- Loads a dial indicator's gear train in one direction, so that tooth play never shows in the reading.
- Inner end: in a 3 mm collet on an arbor, in a 0.4 mm hole parallel to a radius and 0.2 mm to its right.
- Outer end: in a 0.4 mm hole through a fixed 1.4 mm stud. The stud's axis lies 6.78 mm out along that radius and 0.4 mm to its left.
- The arbor turns 515° anticlockwise during a stroke.
- Torque wanted: about 0.02 N·mm at the start and no more than 0.13 N·mm at the end.
- Room: a wheel 0.7 mm behind the holes, a plate 1.1 mm in front, a pinion's teeth 5.1 mm from the arbor's axis, a second wheel's teeth 5.6 mm from it, 94° anticlockwise of the radius through the stud, and the wall of the case's 28 mm bore, 6.95 mm from that axis at its nearest, 120° clockwise of the radius through the stud.
- The coils must not touch one another.
- Indoors, 10 to 40 °C; 20,000 a year.

So little torque over so many degrees calls for a long, thin strip: phosphor bronze, 0.1 × 0.2 mm, bent into nine turns with about 172 mm of length.

Its rate is E·I/L = 110,000 × 0.0000167/172 = 0.011 N·mm per radian. Set by 120° at assembly, it starts at 0.022 N·mm; after the stroke it stands at 635° and 0.12 N·mm, within the limit. The strip then sees 0.12/0.00033, about 360 MPa, which hard phosphor bronze bears.

The spiral runs anticlockwise outward, so the arbor's motion opens it. As fitted, the gap between coils is 0.18 mm, and more inside the last half turn. The half turns grow from 1.8 mm radius, clear of the collet, to 4.23 mm, inside the pinion's teeth as fitted. The stroke widens the outer coils, so their clearance at its end needs a test.

This clearance sets the step between half turns, 0.14 mm. Opened by 635° (11.1 rad), the last half turn grows from 4.23 mm radius to 1/(1/4.23 − 11.1/172), about 5.8 mm. The stud holds its end 4.4 mm from the arbor's axis, so it bulges on the other side. By estimate it should clear the case's wall there by some 0.1 mm, and the coils on the other side should clear the second wheel's teeth by some 0.6 mm. With a step of 0.16 mm the last half turn would open from 4.52 to about 6.3 mm, by estimate 0.3 mm into the wall.

Beside the stud, though, the stroke draws the outer coils together. The last half turn is therefore wound 0.05 mm larger in radius than the step alone would make it, which costs a little under 0.1 mm of the clearance at the wall; without it, the outermost coil and the next would come within a few hundredths of a millimetre of each other, or touch. With it, their gap there shrinks by estimate from 0.28 to about 0.1 mm, and the next gap inward from 0.18 to about 0.07 mm. The test must show all four clearances.

At each end a 0.3 mm bend turns the strip out of the spiral: inward into the collet's hole, and outward along a straight leg through the stud.

The model, in CadQuery:

```python
"""Hairspring."""

import cadquery as cq

STUD_D = 1.4
HAIR_T = 0.1
HAIR_H = 0.2
HAIR_START, HAIR_KNEE_R, HAIR_STEP, HAIR_LEG = (0.2, 1.1), 0.3, 0.14, 2.06
HAIR_RADII = [1.8 + HAIR_STEP * k for k in range(18)]  # half turns
HAIR_RADII[-1] += 0.05  # keeps the opened coils apart beside the stud

path = (
    cq.Workplane("XY")
    .moveTo(*HAIR_START)
    .line(0, HAIR_RADII[0] - HAIR_KNEE_R - HAIR_START[1])
    .tangentArcPoint((-HAIR_KNEE_R, HAIR_KNEE_R))
)
for k, r in enumerate(HAIR_RADII):
    path = path.tangentArcPoint((0, 2 * r if k % 2 else -2 * r))
path = path.tangentArcPoint((-HAIR_KNEE_R, HAIR_KNEE_R)).line(0, HAIR_LEG + STUD_D / 2)

result = (
    cq.Workplane("XZ", origin=(*HAIR_START, 0))
    .rect(HAIR_T, HAIR_H)
    .sweep(path, transition="transformed")
)
```
